After winding, each slot of a servo stator is still open towards the rotor. Design the piece that shuts it and keeps the wire away from the steel at the mouth.

Distances are from the motor axis along the slot's centre line; the core runs from z = 0 to 40.
- Slot liner: two cuffs lie under the tooth shoes, their inner faces at 43.95 mm, with a 3.2 mm opening between them.
- Coils: their faces slope away from both sides of the slot. At 3.9 mm off the centre line they begin at 44.9 mm.
- End insulators: from 2.5 mm beyond each end of the core their cheeks stand 8.3 mm apart at the nearest.

It goes in lengthwise past finished coils, then everything is varnished. Copper reaches 140 °C; the supply is 220 V AC. There are twelve slots a motor and 10,000 motors a year.

A flat strip is enough, because the cuffs give it a flat seat and the coils lie close behind. It is die-cut from stiff class F polyester laminate, 0.5 mm thick, so it can be pushed in without buckling. Its back then lies at 44.45 mm, 0.45 mm short of the coils at its edges.

The width of 7.8 mm passes between the insulators' cheeks, 8.3 mm apart. It laps each cuff by (7.8 - 3.2) / 2 = 2.3 mm, and that lap is most of the creepage path from wire to steel at the mouth.

At 50 mm long it stands 5 mm out of the core at each end, between the cheeks. The corners are rounded to 2 mm so that the leading end doesn't catch on the liner. Varnish fixes it.

The part in OpenSCAD (millimetres):

```openscad
// Slot wedge. Slid in between the wound coils and the liner's cuffs; its ends lie between the insulators' inner cheeks.

$fn = 96;

SHEET_T = 0.5;
SHEETS = 80;
STACK_L = SHEET_T * SHEETS;
SHOE_BACK = 43.7;
LINER_T = 0.25;
// a wedge shuts each slot and laps both cuffs of the liner: over 3 mm from wire to iron
WEDGE_W = 7.8;
WEDGE_T = 0.5;
WEDGE_OVER = 5;
CORNER_R = 2;

module wedge_outline() {
    offset(r = CORNER_R) offset(delta = -CORNER_R)
        translate([-WEDGE_W / 2, -WEDGE_OVER])
            square([WEDGE_W, STACK_L + 2 * WEDGE_OVER]);
}

module wedge() {
    translate([SHOE_BACK + LINER_T, 0, 0])
        rotate([90, 0, 90])
            linear_extrude(height = WEDGE_T)
                wedge_outline();
}

wedge();
```
